An idler gear in a robot's wrist turns without play on two taper roller bearings, 30 x 55 x 17 mm. Their outer rings sit against a rib inside the gear. This part keeps the two inner rings apart and so sets the preload.

- The inner rings sit on a fixed axle of 30 mm.
- The gear's rib is 2.6 mm thick with a bore of 48 mm. It turns round this part and must not touch it.
- The bearings are of size 32006, and the small ends of their inner rings face this part. Their cages turn close by, so the catalogue allows a shoulder of at most 35 mm across there.
- The right distance between the inner rings is close to the rib's thickness. It differs from gear to gear with the bearings' tolerances and is measured at assembly.
- An M8 screw clamps the stack with up to 30 kN.
- It runs in gear oil.
- 800 a year.

The thickness is the only size that must be exact here, and it is not known until the bearings are measured. So I want a plain flat ring whose faces are quick to grind. Blanks are laser-cut from C45 sheet and ground to the measured thickness, nominally 2.6 mm.

The bore is 30.4 mm, so the ring slips over the 30 mm axle without having to centre anything. The outside is 34.5 mm, which leaves more than 6.5 mm all round to the turning rib.

It is the cages that set this size, not the rib. An outside of 38 mm would still clear the rib by 5 mm, but it is 3 mm more than the bearings allow, and the ring could rub on the cages. 34.5 mm stays within 35 mm even where the ring sits 0.2 mm off centre on the axle.

Less the 1 mm chamfers in the bearings' bores, about 130 mm² of each face bears. At 30 kN that is 230 MPa, below the 340 MPa or so at which C45 yields, so the ring keeps its thickness without hardening. It stays bare, because paint would spoil the ground size and the oil protects it.

The model, in CadQuery:

```python
"""Axis 5 setting ring."""

import cadquery as cq


class Ring:
    """Catalogue sizes of a bearing, seal or bush."""

    def __init__(self, bore, outside, width):
        self.bore = bore
        self.outside = outside
        self.width = width


IDLER_BEARING = Ring(30, 55, 17)
SETTING_RING = 2.6  # ground at assembly to the thickness that preloads a pair of taper rollers
SETTING_RING_D = 34.5  # the bearings' turning cages allow 35, and the ring may sit 0.2 off centre


def setting_ring_blank(size, outside):
    return cq.Workplane("XY").circle(outside / 2).circle(size.bore / 2 + 0.2)


size = IDLER_BEARING

result = setting_ring_blank(size, SETTING_RING_D).extrude(SETTING_RING)
```
